- Two of these make the hinge between the body and the opening dome of a wire plant cover: 120,000 a year.
- Datum: the middle of the dome's 3 mm rim wire, which is straight here and is the hinge's axis.
- The body's top ring, also 3 mm and straight, runs parallel with its middle 3.2 mm below.
- The rim must turn freely by 189° and stay captive. The link is fixed to the body's ring only.
- Both rings are already in place, one on the other, when the link goes on from above.
- Everything is then coated, 0.08 mm on each face, and the hinge must not bond.
- Worst load: 43 N on one link, level and square to the hinge's axis, from a knock on the open dome.

Coming from above over two closed rings, the link can only be a staple. Its bow passes over the rim, and its legs reach down either side of the lower ring, where they are resistance-welded.

The bow's inside radius is 1.9 mm round a 1.5 mm wire radius. That leaves 0.4 mm all round, or 0.24 mm once rim and link are coated. Below the rim the legs lean in by 8°, because they have to touch the lower ring and must not touch the upper one. They run on past the weld.

It is 2 mm S355 wire. The knock pushes the bow sideways, 3.2 mm above the weld: 43 × 3.2 = 138 N mm. Taken by one leg alone, that is 175 MPa against a yield of 355.

The wire former delivers it wider, with straight legs, and the welder's electrodes pinch it to this shape. Starting wide keeps the pinch from closing the bow on the rim.

The part in CadQuery (millimetres):

```python
"""Hinge link."""

from math import asin, cos, degrees, radians, sin
import cadquery as cq

WIRE = 3
SET_DOWN = 0.05
JOINT_GAP = 0.2  # the dome's rim lies on the body's top ring, with room for their two coats
LINK_WIRE = 2
LINK_LEG = 7.5
LINK_PLAY = 0.4  # all round the rim, before the coat
RING_PITCH = WIRE + JOINT_GAP
LINK_R = (WIRE + LINK_WIRE) / 2 + LINK_PLAY
LINK_PINCH = degrees(asin((LINK_PLAY + SET_DOWN) / RING_PITCH))

pinch = radians(LINK_PINCH)
leg = LINK_LEG - LINK_R * pinch
bow_x, bow_z = LINK_R * cos(pinch), -LINK_R * sin(pinch)
foot_x, foot_z = bow_x - leg * sin(pinch), bow_z - leg * cos(pinch)


def hinge_link_path():
    """A staple over the rim. It goes on wider, with straight legs, and the welder's electrodes pinch them onto the top ring."""
    return (
        cq.Workplane("XZ")
        .moveTo(foot_x, foot_z)
        .lineTo(bow_x, bow_z)
        .threePointArc((0, LINK_R), (-bow_x, bow_z))
        .lineTo(-foot_x, foot_z)
    )


path = hinge_link_path()
d = LINK_WIRE

foot = cq.Plane(
    origin=(foot_x, 0, foot_z),
    xDir=(0, 1, 0),
    normal=(sin(pinch), 0, cos(pinch)),
)
result = cq.Workplane(foot).circle(d / 2).sweep(path)
```
